An operator in gloves sets a gas regulator by turning this knob ten turns.

- Datum: the end of the regulator's neck, which is 36 mm across. The knob starts fully out and travels 10 mm inward. The neck's end must stay covered.
- An M10 x 1 screw reaches to +26.5.
- A threaded brass insert joins knob and screw: 18 mm across, from +10 to +20, with a 21 mm flange at its inner end. A lock nut, 16 mm across flats, goes on top.
- A snap-in plug, 44 mm across and 1.5 thick, covers the front. Its two hooks, at a radius of 12.1 mm, catch 6 mm behind the disc.
- An identical knob is 115 mm away; 50 mm must stay free between them.
- Turning takes about 0.8 N m.
- Quantity: 400 a year.

The spacing allows 65 mm; 57 mm is enough. At 0.8 N m the hand needs 0.8 / 0.0285 = 28 N at the rim, and eight hollows, each 2.6 mm deep, give gloves a hold.

Flutes, ribs, plug seat and hook slots come out of one mould in ABS; cutting them would take several set-ups for each of 400 knobs. The mould's cost is still to be weighed against that. The shape follows the process: 2.5 mm outer walls, 1 mm ribs and 1 degree of draft, with the rim hollow from behind.

A skirt with a 38 mm opening passes over the 36 mm neck. It reaches 3.5 mm past the neck's end when the knob is fully out, so the end stays covered.

In the middle, a ribbed boss takes the brass insert, pressed in hot. In front of it, a 25 mm well gives a socket access to the lock nut. Two slots beside the boss catch the plug's hooks.

The model, in CadQuery:

```python
"""Lobed knob, drawn fully out. Z points outward along its axis; the neck's end, the brief's datum, is at z = 84.5."""

import math
import cadquery as cq


class BONNET:
    top = 84.5


class MEDIUM_REG:
    knob_top = 115
    plug = 44


class ADJUSTER:
    pitch = 1
    turns = 10


class INSERT:
    d = 18
    l = 10
    flange_t = 1.5
    z = BONNET.top + ADJUSTER.turns * ADJUSTER.pitch


class KNOB:
    wall = 2.5
    roof = 1.8
    well = 25
    rib = 1
    draft = 1
    corner = 1.2
    root = 0.7
    step = 0.4


class LOBED_KNOB:
    d = 57
    skirt = 42
    skirt_z = 81
    waist_z = 99
    edge = 3
    flutes = 8
    flute = 30
    depth = 2.6
    blend = 4
    room = 38


class PLUG:
    t = 1.5
    sunk = 0.3


class HOOK:
    arm = 6
    slot = (3.4, 3.4)  # the slot is in the knob
    slot_r = 13.5


PLAY = 0.1
EDGE = 0.5  # by which the plug's seat is wider than the plug


def turned(*points):
    """A piece that is turned about Z, from its half section as (radius, z). (u, v, r) rounds that corner."""
    sketch = cq.Sketch().polygon([p[:2] for p in points + points[:1]])
    for u, v, r in (p for p in points if len(p) == 3):
        sketch = sketch.reset().vertices(cq.selectors.NearestToPointSelector((u, v, 0))).fillet(r)
    return cq.Workplane("XZ").placeSketch(sketch.reset()).revolve(360, (0, 0, 0), (0, 1, 0))


def level(z):
    return cq.Workplane("XY", origin=(0, 0, z))


def polar(r, angle, x=0, y=0):
    """The point at that radius and angle (in radians) about (x, y)."""
    return x + r * math.cos(angle), y + r * math.sin(angle)


def rotated(point, angle):
    """A point turned about the origin."""
    return polar(math.hypot(*point), math.atan2(point[1], point[0]) + angle)


def drafted(d, start, end, way, *corner):
    """Section points of a moulded wall that has that diameter at start, and widens (1) or narrows (-1) toward end,
    where a corner radius may follow."""
    return [(d / 2, start), (d / 2 + way * abs(end - start) * math.tan(math.radians(KNOB.draft)), end, *corner)]


def knob_outline(k, z, wall=0):
    """A knob's fluted outline, or that of the room behind so thick a wall."""
    lobe, flute, blend = k.d / 2 - wall, k.flute / 2 + wall, k.blend - wall
    reach = (k.d + k.flute) / 2 - k.depth  # from the axis to a flute's centre
    p, q = lobe - blend, flute + blend  # from the axis and from a flute's centre to a blend's centre
    a = math.acos((reach**2 + p**2 - q**2) / (2 * reach * p))
    b = math.acos((reach**2 + q**2 - p**2) / (2 * reach * q))
    half = [polar(lobe, a), polar(blend, (a - b) / 2, *polar(p, a)), (reach - flute * math.cos(b), flute * math.sin(b))]
    one = [(x, -y) for x, y in half] + [(reach - flute, 0)] + half[::-1] + [polar(lobe, math.pi / k.flutes)]
    points = [rotated(point, (2 * i + 1) * math.pi / k.flutes) for i in range(k.flutes) for point in one]
    wire = level(z).moveTo(*points[0])
    for middle, end in zip(points[1::2], points[2::2] + points[:1]):
        wire = wire.threePointArc(middle, end)
    return wire.close().val()


def fluted(k, z, wall=0):
    """That outline, drafted from the knob's waist up to z."""
    inset = (z - k.waist_z) * math.tan(math.radians(KNOB.draft))
    return cq.Workplane(obj=cq.Solid.makeLoft([knob_outline(k, k.waist_z, wall), knob_outline(k, z, wall + inset)], True))


def blades(r, size, start, end):
    """The rooms of two opposite mould blades of that size, which narrow from start to end."""
    return level(start).pushPoints([(r, 0), (-r, 0)]).rect(*size).extrude(end - start, taper=KNOB.draft)


def plug_ledge(r):
    return r.knob_top - PLUG.sunk - PLUG.t


def knob_head(k, r):
    """A moulded knob's fluted part, with the plug's seat and the well for the lock nut."""
    ledge, web = plug_ledge(r), INSERT.z + INSERT.l
    well = turned((0, r.knob_top), *drafted(r.plug + EDGE, r.knob_top, ledge, -1, 2 * PLAY),
                  *drafted(KNOB.well, ledge, web, -1, KNOB.corner), (0, web))
    return fluted(k, r.knob_top).faces(">Z").edges().fillet(k.edge).cut(well)


def pocket_outline(k, r, z, inset=0):
    """The outline of the room between two ribs, or one that lies so far inside it."""
    outer, inner = r - inset, (KNOB.well + 1.5 * KNOB.wall) / 2 + inset
    side, corner = KNOB.rib / 2 + inset, KNOB.corner - inset
    a = math.asin((side + corner) / (outer - corner))
    b = math.asin((side + corner) / (inner + corner))
    out, into = polar(outer - corner, a), polar(inner + corner, b)  # centres of the corners
    half = [polar(outer, a), polar(corner, a / 2 - math.pi / 4, *out), (out[0], side),
            (into[0], side), polar(corner, b / 2 - 3 * math.pi / 4, *into), polar(inner, b)]
    p = [rotated(point, -math.pi / k.flutes) for point in half]
    m = [(x, -y) for x, y in p]
    return (
        level(z)
        .moveTo(*p[0])
        .threePointArc(p[1], p[2])
        .lineTo(*p[3])
        .threePointArc(p[4], p[5])
        .threePointArc((inner, 0), m[5])
        .threePointArc(m[4], m[3])
        .lineTo(*m[2])
        .threePointArc(m[1], m[0])
        .threePointArc((outer, 0), p[0])
        .close()
        .val()
    )


def rib_pocket(k, r, floor, roof):
    """The room between two ribs, from the well's wall out to the radius r."""
    inset = (roof - floor) * math.tan(math.radians(KNOB.draft))
    room = cq.Solid.makeLoft([pocket_outline(k, r, floor), pocket_outline(k, r, roof, inset)], True)
    return cq.Workplane(obj=room).faces(">Z").edges().fillet(KNOB.root)


k = LOBED_KNOB
r = MEDIUM_REG

w, boss, floor, roof = KNOB.wall, INSERT.z + INSERT.flange_t, INSERT.z + INSERT.l - KNOB.wall, plug_ledge(r) - KNOB.roof
room = drafted(k.room, k.skirt_z, floor, -1, KNOB.step - PLAY)

part = turned((0, k.skirt_z), *drafted(k.skirt, k.skirt_z, k.waist_z, 1), (0, k.waist_z)).union(knob_head(k, r))

skirt = turned((0, k.skirt_z), *drafted(k.skirt, k.skirt_z, roof, 1), (0, roof))
rim = fluted(k, roof, w).cut(skirt).faces(">Z").edges().fillet(KNOB.root)
part = part.cut(rim)

part = part.cut(turned((0, k.skirt_z), *room, *drafted(INSERT.d + 2 * w, boss, floor, 1, KNOB.corner)[::-1],
                       *drafted(INSERT.d, boss, roof, -1), (0, roof)))

pocket = rib_pocket(k, room[-1][0] - KNOB.step, floor, roof)
for i in range(k.flutes):
    part = part.cut(pocket.rotate((0, 0, 0), (0, 0, 1), i * 360 / k.flutes))

# The plug's hooks catch at their ends
part = part.cut(blades(HOOK.slot_r, HOOK.slot, boss, plug_ledge(r) - HOOK.arm))

result = part
```
